- Takes 1.5 W from a video processor in the belly of a small drone and gives it to the air, at up to 40 °C outside.
- Datum: x right, y to tail, z up from the tops of four plastic bosses, 3.6 across, at (±14.5, -6.5) and (±14.5, 21.5). The plate rests on them and is held by 1.4 mm screws.
- The chip is 10 x 10, centred at (0, 5), with its face at z 1.6. A soft pad, 10 x 10 x 1.2, goes between and should be squeezed to about two thirds.
- Air enters through slots in the cover below, within x ±9.5 and y -7 to 19.
- Room: x ±21, y -12 to 27.
- 20,000 a year.

The pad has to end up 0.8 mm thick in a gap of 1.6 mm, so the plate is 0.8 mm thick and flat. Aluminium 5052 spreads the heat, and a compound die pierces and blanks the whole outline in one stroke.

At 38 x 37 mm the plate nearly fills its room, because area is what limits it: about 2,500 mm² on both faces. In still air, at 10 W/m²K, 1.5 W would raise it by 59 K, so it needs moving air.

The plate covers the inlets, so four slots of 2 x 16 mm let air pass up through it. They start 10 mm from the middle, which leaves solid metal round the chip. They do cut the straight path to the outer strips, and heat reaches those round the slots' ends. The 1.7 mm holes give the screws 0.3 mm of play. The corners are rounded by 3 mm.

CAD program (OpenSCAD, mm):

```openscad
// Heat plate.

$fn = 96;

HEAT_PLATE = [-19, 19, -11, 26];  // x0, x1, y0, y1
HEAT_T = 0.8;
HEAT_CORNER = 3.0;
HEAT_HOLE_D = 1.7;
HEAT_SCREWS = [for (y = [-6.5, 21.5], x = [14.5, -14.5]) [x, y]];
HEAT_SLOTS = [for (x = [-15, -11, 11, 15]) [x, 7.5]];
HEAT_SLOT = [2, 16];  // width, overall length

module rect(x0, x1, y0, y1, r) {
    translate([x0 + r, y0 + r])
        offset(r = r)
            square([x1 - x0 - 2 * r, y1 - y0 - 2 * r]);
}

module slot(width, length) {
    hull()
        for (side = [-1, 1])
            translate([0, side * (length - width) / 2])
                circle(d = width);
}

linear_extrude(height = HEAT_T)
    difference() {
        rect(HEAT_PLATE[0], HEAT_PLATE[1], HEAT_PLATE[2], HEAT_PLATE[3], HEAT_CORNER);
        for (p = HEAT_SCREWS)
            translate(p)
                circle(d = HEAT_HOLE_D);
        for (p = HEAT_SLOTS)
            translate(p)
                slot(HEAT_SLOT[0], HEAT_SLOT[1]);
    }
```
